- Central body of a vacuum pump. It joins cartridge and oil box in front to the motor adaptor 111 mm behind, and leads inlet gas and ballast air to the cartridge.
- Datum: shaft axis at the front face; x right, y up, z back, in mm.
- Cartridge: nose Ø51.95×13; M8 at (±48,−58), (0,87); inlet Ø20 at (22,50), ballast Ø5 at (−35,34), seal oil Ø6 at (−8,77).
- Shaft seal 25×40×7 behind the nose.
- Oil box and adaptor: M8 at (±75,105), (±75,−81); adaptor dowels Ø6 at (±62,−88).
- Top, y=119, z=61: G1 inlet at x=48 with Ø28 mesh; M24×1.5 ballast valve at x=−48. Its Ø14 felt filter lies behind the left side cover.
- Fan Ø110, z=30–54, blows forward inside side covers at x=±82.5, held by M5 at y=100.5 and −79, z=55.5. Shroud at z=56, M5 at (±64,±36).
- Runners: y=−98, x=±63, M8 at z=32, 78.
- Holds 0.25 l of oil. Oil box at 0.5 bar gauge pulls 320 N a screw.
- 3,000 a year.

The housing has to hold cartridge, seal and motor on one axis and carry two gas streams forward. It is gravity die-cast in A356, milled and painted.

- Two decks run back from a 9 mm front wall. The sides stay open, and the wall ends at x = ±78, which leaves 4.5 mm slits inside the covers for the fan's air.
- The die's 1° draft takes 2 mm over the length, so top and sides are cast with 3 mm to mill off in front and 1 mm at the back.
- The Ø52 seat is 17 mm deep. The 13 mm nose leaves 4 mm there for the seal's oil. Behind it, a Ø30 shoulder stops oil pressure from pushing the seal out toward the motor.
- Both gas ducts are cored from the front face, and the cartridge closes them. Grooves 1.6 mm deep squeeze 2 mm O-rings by 20%.
- A pocket 106 mm long in the floor holds the 0.25 l of oil.
- The M8 threads for box and adaptor are 18 mm deep.

The model, in CadQuery:

```python
"""Housing. Z runs forward here, against the brief's z: the front face is at 0, the motor adaptor's at -111."""

from math import radians, tan
import cadquery as cq

X, Y, Z = cq.Vector(1, 0, 0), cq.Vector(0, 1, 0), cq.Vector(0, 0, 1)
CENTRE = [(0, 0)]
M5 = (5, 0.8, 4.2)
M8 = (8, 1.25, 6.8)
M24_FINE = (24, 1.5, 22.5)
G1 = (33.25, 2.309, 30.75)
M5_DEPTH, M8_DEPTH = 10, 18
DOWEL_D = 6
SQUEEZE = 0.8  # rubber as fitted, against its free thickness
CORD, GROOVE_W = 2, 2.5  # O-rings that lie in face grooves
GROOVE_DEPTH = SQUEEZE * CORD
SEAL_LEAD = 1.2
LEAD_ANGLE = 30
HALF_W = 84
TOP = 119
BOTTOM = -95
WAIST = 78
MIDDLE = (TOP + BOTTOM) / 2
BODY_BOLTS = [(x, MIDDLE + y) for x in (-75, 75) for y in (-93, 93)]
HOUSING_L = 111
HOUSING_WALL = 9
DIE_STOCK = 1.5
DIE_DRAFT = 1
PORT_X, PORT_Z, BOSS_L = 48, -61, 88
RAIL = -98
NOSE_D = 52
NOSE_SEAT_L = 17
SEAL_SEAT_L = 8.5
SEAL_BOSS_L = 28
MOUNTS = [(-48, -58), (48, -58), (0, 87)]  # screws that hold the cartridge, metal on metal
SUMP, SUMP_L = [(53, -88, 4), (53, -70, 5), (37, -62, 10)], 106  # right half of a pocket that holds 0.25 l of the oil
DUCT, DUCT_D, DUCT_L, DUCT_RING_L, DUCT_RING_W = (39, 74), 22, 76, 30, 33
INLET_THREAD_L, INLET_BORE_L, RING_SEAT_D, THROAT_D, THROAT_L = 22.5, 26, 40, 24, 51
MESH_D, MESH_T, MESH_DEPTH, CLIP_T = 28, 1, 30.5, 1.2
FRAME_DOWELS, FRAME_DOWEL_L, FRAME_DOWEL_OUT = [(-62, -88), (62, -88)], 24, 16  # they pick up before the coupling's jaws
COVER_T = 1.5
COVER_SCREW_Z = -HOUSING_L / 2
COVER_SCREW_Y = (100.5, -79)
SIDE = HALF_W - COVER_T
RUNNER_X = 63
RUNNER_BOLT_Y = (32, 78)
PORT_SEAT = (33, 2)
FRONT_T = 20
INLET_PORT = [(22, 50), (31, 11)]
INLET_PORT_W = 20
JOURNAL_D = 30
SEAL_OD = 40
FRONT_JOURNAL_L = 24
SEAL_TRACK_L = 26
TROUGH_HOLE_Y = 77
SEAL_FEED, SEAL_FEED_W, SEAL_FEED_DEPTH = [(-8, TROUGH_HOLE_Y), (-8, 26), (-6, 20)], 6, 4  # from the cartridge's seal oil hole to the room behind its nose
BUSH_THREAD_L = 11.5
BUSH_TAP_L = BUSH_THREAD_L + 3.5
VALVE_FLOOR = -20
SEAT_D = 4
NEEDLE_SEAT = (11, 1.6)
BALLAST_GALLERY = (-35, 34)
INLET_WAY, BALLAST_WAY, BALLAST_WAY_W, BALLAST_WAY_DEPTH = [DUCT, INLET_PORT[0]], [(-DUCT[0], DUCT[1]), BALLAST_GALLERY], 5, 4
AIR_IN, AIR_D, AIR_L, FELT_D, FELT_T, FELT_DEPTH = cq.Vector(-SIDE, 100.5, -69), 4, 30, 14, 3, 12  # behind the side cover
AIR_SLOT, AIR_SLOT_W, AIR_SLOT_DEPTH = [(AIR_IN.y, AIR_IN.z), (86, AIR_IN.z)], 6, 2
FAN_H = 24
SHROUD_POSTS = [(x, y) for x in (-64, 64) for y in (-36, 36)]
Y_HV = -FRONT_T
Y_FAN = Y_HV + FRONT_JOURNAL_L + SEAL_TRACK_L
Y_SHROUD = Y_FAN + FAN_H + 2


def at(points, z):
    return [(x, y, z) for x, y in points]


def outline(*corners):
    """A face from corners (x, y) or (x, y, radius)."""
    points = [cq.Vector(c[0], c[1], 0) for c in corners]
    face = cq.Face.makeFromWires(cq.Wire.makePolygon(points, close=True))
    for point, corner in zip(points, corners):
        if len(corner) > 2:
            vertex = min(face.Vertices(), key=lambda v: (v.Center() - point).Length)
            face = face.fillet2D(corner[2], [vertex])
    return face


def mirrored(corners):
    return [(-x, *rest) for x, *rest in reversed(corners)]


def symmetric(*half):
    """An outline from its right half."""
    return outline(*half, *mirrored(half))


def panel(x0, x1, y0, y1, r):
    return outline((x0, y0, r), (x1, y0, r), (x1, y1, r), (x0, y1, r))


def disc(x, y, d):
    return cq.Face.makeFromWires(cq.Wire.makeCircle(d / 2, cq.Vector(x, y, 0), Z))


def track(start, end, width):
    """What a round cutter sweeps from start to end."""
    a, b = cq.Vector(*start), cq.Vector(*end)
    plane = cq.Plane(origin=(a + b) * 0.5, xDir=b - a, normal=Z)
    return cq.Face.makeFromWires(cq.Workplane(plane).slot2D((b - a).Length + width, width).val())


def drafted(face, z0, z1, angle=0):
    """The face, set at z0 and drawn to z1, narrowing by the angle."""
    return cq.Solid.extrudeLinear(face, cq.Vector(0, 0, z1 - z0), angle).moved(cq.Location(cq.Vector(0, 0, z0)))


def upright(face, y0, y1, angle=0):
    """The same for a face in plan (x, z), drawn from y0 to y1."""
    return drafted(face, -y0, -y1, angle).rotate(cq.Vector(0, 0, 0), X, 90)


def holes(body, mouths, out, *steps):
    """Round holes in the body, each with steps (diameter, depth) from its mouth."""
    for d, depth in steps:
        drills = [cq.Solid.makeCylinder(d / 2, depth, cq.Vector(mouth), out * -1) for mouth in mouths]
        body = body.cut(cq.Workplane().newObject(drills))
    return body


def tapped(body, mouths, out, thread, depth):
    d, pitch, drill = thread
    return holes(body, mouths, out, (d, depth), (drill, depth + 2 * pitch))


def dowel_holes(body, mouths, out, depth):
    return holes(body, mouths, out, (DOWEL_D, depth), (DOWEL_D - 0.2, depth + 1))


def ring_groove(start, end):
    """The groove of an O-ring round a way that leaves from start towards end."""
    a, b = cq.Vector(*start), cq.Vector(*end)
    outer, inner = DUCT_RING_W + GROOVE_W, DUCT_RING_W - GROOVE_W
    return (
        cq.Workplane(cq.Plane(origin=a, xDir=b - a, normal=Z))
        .center(DUCT_RING_L / 2, 0)
        .slot2D(DUCT_RING_L + outer, outer)
        .slot2D(DUCT_RING_L + inner, inner)
        .extrude(-GROOVE_DEPTH)
    )


def housing_pockets():
    """Cored from the gasket face: inlet duct and its way down to the first stage, ballast chamber, two pockets, sump, seats of front plate and seal."""
    ducts = [drafted(disc(s * DUCT[0], DUCT[1], DUCT_D + 3), DIE_STOCK, -DUCT_L, 1.5) for s in (-1, 1)]
    lightening = [drafted(panel(*sorted((s * 32, s * 65)), 98.5, TOP - 6, 4), DIE_STOCK, -36, 2) for s in (-1, 1)]
    seats = [drafted(disc(0, 0, d - 2.5), DIE_STOCK, z, 2) for d, z in ((NOSE_D, DIE_STOCK - NOSE_SEAT_L), (SEAL_OD, DIE_STOCK - NOSE_SEAT_L - SEAL_SEAT_L), (JOURNAL_D, -SEAL_BOSS_L - 1))]
    return [*ducts, *lightening, *seats, drafted(track(*INLET_WAY, INLET_PORT_W + 1), DIE_STOCK, -20, 2), drafted(symmetric(*SUMP), DIE_STOCK, -SUMP_L, DIE_DRAFT)]


def housing_pins():
    """Cored holes of inlet and ballast valve."""
    return [upright(disc(s * PORT_X, PORT_Z, d), TOP + 4, TOP - depth, 3) for s, d, depth in ((1, G1[2] - 3, INLET_BORE_L - 2), (-1, M24_FINE[2] - 3, -VALVE_FLOOR - 2))]


def housing_sections():
    """Upper deck, lower deck with the sump, and the two port bosses, as they leave the front wall."""
    wide, high = SIDE + 3, TOP + 3
    upper = symmetric((71, high, 5), (wide, high - 14.5, 5), (wide, 89, 4), (64, 89, 4), (64, 109, 4))
    lower = symmetric((50, BOTTOM, 2), (52, RAIL - 3, 3), (72, RAIL - 3, 3), (73, BOTTOM + 1, 2), (wide, -84, 5), (wide, -67, 4), (58, -67, 6), (39, -57, 12))
    return [upper, lower, *[outline((s * 19, 116), (s * 19, 56, 17), (s * 67, 56, 17), (s * 71, 116)) for s in (-1, 1)]]


def housing_casting():
    """Front wall, decks, port bosses and the posts of the fan's shroud; the sides are open to the covers."""
    wide, back = SIDE + 3, -HOUSING_L - DIE_STOCK
    casting = cq.Workplane(obj=drafted(panel(-WAIST, WAIST, -86, 111, 3), DIE_STOCK, -HOUSING_WALL, DIE_DRAFT))
    for section, end in zip(housing_sections(), (back, back, -BOSS_L, -BOSS_L)):
        casting = casting.union(cq.Workplane(obj=drafted(section, DIE_STOCK, end, DIE_DRAFT)))
    casting = casting.union(cq.Workplane(obj=drafted(disc(0, 0, NOSE_D + 18), 0, -SEAL_BOSS_L, 5)))
    casting = casting.union(cq.Workplane().newObject([drafted(disc(x, y, 15), 0, -Y_SHROUD, 2) for x, y in SHROUD_POSTS]))
    casting = (
        casting.faces("|Z")
        .filter(lambda f: abs(f.Center().z + HOUSING_WALL) < 0.1)
        .edges()
        .filter(lambda e: abs(e.Center().x) < WAIST - 1)
        .fillet(2)
    )
    plans = [track(*INLET_WAY, INLET_PORT_W + 13), *[disc(x, y, 21) for x, y in MOUNTS]]
    casting = casting.union(cq.Workplane().newObject([drafted(plan, 0, -26, 2) for plan in plans]))
    for s in (-1, 1):  # rests of the covers
        rest = outline((s * (WAIST - 1), MIDDLE - 9), (s * wide, MIDDLE, 1.5), (s * (WAIST - 1), MIDDLE + 9))
        casting = casting.union(cq.Workplane(obj=drafted(rest, DIE_STOCK, -HOUSING_WALL + 1, DIE_DRAFT)))
    return casting.cut(cq.Workplane().newObject([*housing_pockets(), *housing_pins()]))


inlet, ballast = [(PORT_X, TOP, PORT_Z)], [(-PORT_X, TOP, PORT_Z)]
housing = housing_casting().intersect(
    cq.Workplane("XY")
    .box(2 * SIDE, TOP - RAIL, HOUSING_L, centered=(True, False, False))
    .translate((0, RAIL, -HOUSING_L))
)

# shaft: seat of the front plate, seat of the outer seal with the shoulder that backs it, oil feed
housing = holes(housing, at(CENTRE, 0), Z, (NOSE_D, NOSE_SEAT_L), (SEAL_OD, NOSE_SEAT_L + SEAL_SEAT_L), (JOURNAL_D, SEAL_BOSS_L))
housing = housing.cut(
    cq.Solid.makeCone(SEAL_OD / 2 + SEAL_LEAD * tan(radians(LEAD_ANGLE)), SEAL_OD / 2, SEAL_LEAD, cq.Vector(0, 0, -NOSE_SEAT_L), cq.Vector(0, 0, -1))
)
housing = housing.cut(drafted(track(*SEAL_FEED[:2], SEAL_FEED_W), 0, -SEAL_FEED_DEPTH))
housing = housing.cut(drafted(track(*SEAL_FEED[1:], SEAL_FEED_W), 0, 1 - NOSE_SEAT_L))
housing = tapped(housing, at(BODY_BOLTS + MOUNTS, 0), Z, M8, M8_DEPTH)
# one O-ring round the inlet's way, one round the ballast's
housing = housing.cut(ring_groove(*INLET_WAY)).cut(ring_groove(*BALLAST_WAY))
housing = housing.cut(drafted(track(*BALLAST_WAY, BALLAST_WAY_W), 0, -BALLAST_WAY_DEPTH))
housing = tapped(housing, at(BODY_BOLTS, -HOUSING_L), Z * -1, M8, M8_DEPTH)
housing = dowel_holes(housing, at(FRAME_DOWELS, -HOUSING_L), Z * -1, FRAME_DOWEL_L - FRAME_DOWEL_OUT + 0.5)
housing = tapped(housing, at(SHROUD_POSTS, -Y_SHROUD), Z * -1, M5, M5_DEPTH)
housing = tapped(housing, [(s * RUNNER_X, RAIL, -y) for s in (-1, 1) for y in RUNNER_BOLT_Y], Y * -1, M8, M8_DEPTH)
for s in (-1, 1):
    housing = tapped(housing, [(s * SIDE, y, COVER_SCREW_Z) for y in COVER_SCREW_Y], X * s, M5, M5_DEPTH)
# inlet: O-ring seat, G1, filter seat with its circlip groove, throat
housing = holes(housing, inlet, Y, (RING_SEAT_D, PORT_SEAT[1]), (G1[0], INLET_THREAD_L), (G1[2], INLET_BORE_L), (MESH_D, MESH_DEPTH), (THROAT_D, THROAT_L))
housing = holes(housing, [(PORT_X, TOP - MESH_DEPTH + MESH_T, PORT_Z)], Y * -1, (MESH_D + 1.4, CLIP_T + 0.1))
# ballast valve: thread of the bush, chamber, O-ring seat, needle hole
housing = holes(housing, ballast, Y, (M24_FINE[0], BUSH_TAP_L), (M24_FINE[2], -VALVE_FLOOR), (NEEDLE_SEAT[0], NEEDLE_SEAT[1] - VALVE_FLOOR), (SEAT_D, TOP - DUCT[1]))
# ballast filter: seat, air hole, circlip groove, slot under the cover
housing = holes(housing, [AIR_IN], X * -1, (FELT_D, FELT_DEPTH))
housing = holes(housing, [AIR_IN + Y], X * -1, (AIR_D, AIR_L))
housing = holes(housing, [AIR_IN + X * (FELT_DEPTH - 2 * FELT_T - MESH_T)], X, (FELT_D + 0.6, 1.1))
housing = housing.cut(drafted(track(*AIR_SLOT, AIR_SLOT_W), -SIDE, AIR_SLOT_DEPTH - SIDE).moved(cq.Plane.named("YZ").location))

result = housing
```
